Half the skin of a 140 mm high tier in a hexagonal tower, faces 112 mm from the axis. Heights are from the tier's bottom, sideways sizes from each face's middle, right positive.

- Ports on every face: -41 mm at 47 mm up, +41 mm at 93 mm. Each has a neck 9 mm round with flats 7 mm apart, which must not turn.
- Front centre: a separate 58 mm strip. Rear centre: a 104 mm door with its own ports.
- Decks, 2 mm thick, top and bottom. Tongues reach 112 mm out: 13.6 mm wide at ±46 mm in front, 93.6 mm wide on the front side faces.
- M3 threads: behind the strip at ±22.5 mm, 99.5 mm out, 24 and 116 mm up; behind the rear side faces at ±45 mm, 8 and 132 mm up.
- Must come off sideways with tiers above in place.
- A port is pushed with 20 N.
- 1,200 halves a year, left and right equally.

Turn the port pattern upside down and it repeats: 47 + 93 = 140. So do the screw heights. One piece therefore serves as right half and, inverted, as left half.

It is 1.5 mm 5052-H32, laser-cut, folded and anodised. From the rear it runs round two full side faces to the front, folds in beside the strip and on into a flange. Two 4 mm holes there reach the front threads; four 3.4 mm holes serve the rear side face. All six screws can be reached without unstacking.

Tabs folded inward slide between the decks and locate the edges without screws. Their relief slits leave notches of 16 and 96 mm, 2.4 mm wider than the tongues, so the wall can slip off at a slant. It is 139.4 mm high, 0.3 mm short at each end, and does not rub on its neighbours.

Five port holes, 9.3 mm with flats 7.2 mm apart, key the necks. No port here takes screws. A 2.9 mm screw hole on each side of the four side-face ports would leave eight holes open in the skin, so there are none.

The part in build123d (millimetres):

```python
"""Tier wall. The right half of a bag tier; turned upside down it is the left half. It slides in between the decks from the side, and takes six screws.
Its lower edge is on z = 0, which is 0.3 above the tier's bottom; the front looks to -Y."""

import math
from build123d import *

FACES = range(6)
TAN30 = math.tan(math.radians(30))
CLEAR = {2.5: 2.9, 3: 3.4, 4: 4.5, 5: 5.5, 6: 6.3, 8: 8.3, 16: 16.3}  # clearance holes by thread; from M6 on, for panel fittings
CLINCH = {3: (4.2, 6.3, 1.5), 4: (5.4, 7.9, 2)}  # press nuts: hole, body, height
WALL_T = 1.5
RELIEF = 1.5
BASE_TAB_W = 18
SLOT_W = 3
TOWER_A = 112
TIER_H = 140
DECK_T = 2
TAB_L = 14
TOWER_TABS = [(0, u, 13) for u in (-46, 46)] + [(60 * k, 0, 93) for k in (1, 5)]
STRIP_W, STRIP_GAP, STRIP_SCREW_U, STRIP_SCREW_Z = 58, 0.6, 22.5, 8
DOOR_W, DOOR_SCREW_U = 104, 45  # each tier's service door, in the rear face
WALL_LUGS = [(k, 100, DOOR_SCREW_U) for k in (2, 4)]
RIM = STRIP_GAP / 2  # walls and covers end this far short of a tier's ends, so that each comes off by itself
RETURN_A, RETURN_U, RETURN_HOLE = 101, 17, 4  # a wall's edge is folded in beside the strip, and on into a flange behind it
RETURN_RELIEF = 0.75  # the fold stops short of the decks; its corner cuts reach this far past the bend
PILLAR_SCREW = 22
BAG_PORTS = [(-41, 47), (41, 93)]  # u, z on every face
PORT_HOLE = (7.2, 9.3)  # its flats key the port, which takes no screws
UP = (Align.CENTER, Align.CENTER, Align.MIN)


def at(face, u, a, z=0):
    return Vector(u, -a, z).rotate(Axis.Z, 60 * face)


def face_plane(angle, a):
    """The outside of a wall: x is u, y is up."""
    return Plane(at(angle / 60, 0, a), at(angle / 60, 1, 0), at(angle / 60, 0, 1))


def tab_screws(tabs, a):
    return [at(angle / 60, u, a) for angle, u, _ in tabs]


TOWER_SIDE = TOWER_A * TAN30
OPENING, DOORWAY = STRIP_W / 2 + STRIP_GAP, DOOR_W / 2 + STRIP_GAP
RIGHT_PANELS = [(0, RETURN_A, RETURN_U, OPENING), (-90, -OPENING, RETURN_A, TOWER_A),
                (0, TOWER_A, OPENING, TOWER_SIDE), (60, TOWER_A, -TOWER_SIDE, TOWER_SIDE), (120, TOWER_A, -TOWER_SIDE, TOWER_SIDE), (180, TOWER_A, -TOWER_SIDE, -DOORWAY)]


def on_panel(panel, angle, u):
    return (panel[0] - angle) % 360 == 0 and panel[2] < u < panel[3]


def on_wall(panels, items):
    """Those of the items (face angle, u, ...) that lie on these panels."""
    return [item for item in items if any(on_panel(panel, *item[:2]) for panel in panels)]


def return_levels(height, floor_t):
    """The heights in a tier of the M3 threads behind the strip, to which a wall's flange is screwed."""
    return floor_t + PILLAR_SCREW, height - DECK_T - PILLAR_SCREW


def tower_holes(ports, height, floor_t):
    holes = [(60 * k, u, z, *PORT_HOLE) for k, u, z in ports]
    holes += [(60 * k, side * u, z, CLEAR[3], CLEAR[3]) for k, _, u in WALL_LUGS for side in (-1, 1) for z in (STRIP_SCREW_Z, height - STRIP_SCREW_Z)]
    holes += [(0, side * STRIP_SCREW_U, z, RETURN_HOLE, RETURN_HOLE) for side in (-1, 1) for z in return_levels(height, floor_t)]
    return [(angle, u, z - RIM, w, h) for angle, u, z, w, h in holes]


TIER_OPENINGS = tower_holes([(k, *port) for k in FACES for port in BAG_PORTS], TIER_H, DECK_T)
TIER_WALL = dict(height=TIER_H - 2 * RIM, plates=(DECK_T, DECK_T), tabs=TOWER_TABS, reach=TAB_L, openings=TIER_OPENINGS, returned=OPENING + 2 * WALL_T + RETURN_RELIEF)


def opening(w, h):
    """A round hole, a port's hole with its two flats, an upright slot or a window."""
    with BuildSketch() as sketch:
        if w == h:
            Circle(w / 2)
        elif (w, h) == PORT_HOLE:
            Circle(h / 2)
            Rectangle(w, 2 * h, mode=Mode.INTERSECT)
        elif w == SLOT_W:
            SlotOverall(h, w, rotation=90)
        else:
            RectangleRounded(w, h, 2)
    return sketch.sketch


def notch(width, depth, slit):
    """What is cut from an edge along x, into +y, to free a tab whose bend ends at depth."""
    with BuildSketch() as sketch:
        Rectangle(width + 2 * slit, 2 * depth)
        with GridLocations(width + slit, 0, 2, 1), Locations((0, depth)):
            Circle(slit / 2)
    return sketch.sketch


def folded(t, along_x, along_y):
    """The section of a square bend with an inside radius of t; its outer corner is the origin."""
    with BuildSketch() as sketch:
        Polygon((0, 0), (along_x, 0), (along_x, t), (t, t), (t, along_y), (0, along_y), align=None)
        for corner, radius in (((0, 0), 2 * t), ((t, t), t)):
            fillet(sketch.vertices().sort_by_distance(corner)[0], radius)
    return sketch.sketch


def wall(panels, height, plates, tabs, reach, openings, screw=None, earth_tab=None, returned=None):
    """screw: how far in the tabs take a press nut. returned: up to this u, the edge that is folded in behind the strip is cut back to pass between the decks."""
    turns = [math.tan(math.radians(b[0] - a[0]) / 2) for a, b in zip(panels, panels[1:])]
    first = panels[0]
    outer, inner = ([at(first[0] / 60, first[2], first[1] - t)] + [at(angle / 60, u1 - t * turn, a - t) for (angle, a, _, u1), turn in zip(panels, turns + [0])] for t in (0, WALL_T))
    a = panels[len(panels) // 2][1]
    tabs = on_wall(panels, tabs)
    with BuildPart() as part:
        with BuildSketch() as plan:
            Polygon(*outer, *reversed(inner), align=None)
            for outside, inside, turn in zip(outer[1:], inner[1:], turns):
                for corner, radius in zip((outside, inside) if turn > 0 else (inside, outside), (2 * WALL_T, WALL_T)):
                    fillet(plan.vertices().sort_by_distance(corner)[0], radius)
        extrude(amount=height)
        for panel in (panel for panel in panels if on_wall([panel], tabs + openings)):
            with BuildSketch(face_plane(*panel[:2])):
                for _, u, width in on_wall([panel], tabs):
                    with Locations((u, 0)):
                        add(notch(width, plates[0] + 2 * WALL_T, RELIEF))
                    with Locations((u, height)):
                        add(notch(width, plates[1] + 2 * WALL_T, RELIEF), rotation=180)
                for _, u, z, w, h in on_wall([panel], openings):
                    with Locations((u, z)):
                        add(opening(w, h))
            extrude(amount=-WALL_T, mode=Mode.SUBTRACT)
        if returned:
            with BuildSketch(face_plane(0, a)):
                for z, plate in zip((0, height), plates):
                    with Locations((0, z)):
                        RectangleRounded(2 * returned, 2 * plate, RETURN_RELIEF)
            extrude(amount=RETURN_A - WALL_T - a, mode=Mode.SUBTRACT)
        for angle, u, width in tabs:
            for z, way in ((plates[0], 1), (height - plates[1], -1)):
                with BuildSketch(Plane(at(angle / 60, u, a, z), at(angle / 60, 0, -1), at(angle / 60, way, 0))):
                    add(folded(WALL_T, reach, 3 * WALL_T))
                extrude(amount=width / 2, both=True)
        for angle, u, length, stud in [earth_tab] if earth_tab else []:
            with BuildSketch(Plane(at(angle / 60, u, a, plates[0]), at(angle / 60, 0, -1), (0, 0, 1))):
                Polygon(*[(x, y * BASE_TAB_W / 2) for x, y in ((screw, -1), (length, -1), (length, 1), (screw, 1))], align=None)
                with Locations((stud, 0)):
                    Circle(4 / 2, mode=Mode.SUBTRACT)
            extrude(amount=WALL_T)
        if screw:
            with Locations(*tab_screws(tabs, a - screw)):
                Cylinder(CLINCH[3][0] / 2, height, align=UP, mode=Mode.SUBTRACT)
    return part.part


result = wall(RIGHT_PANELS, **TIER_WALL)
```
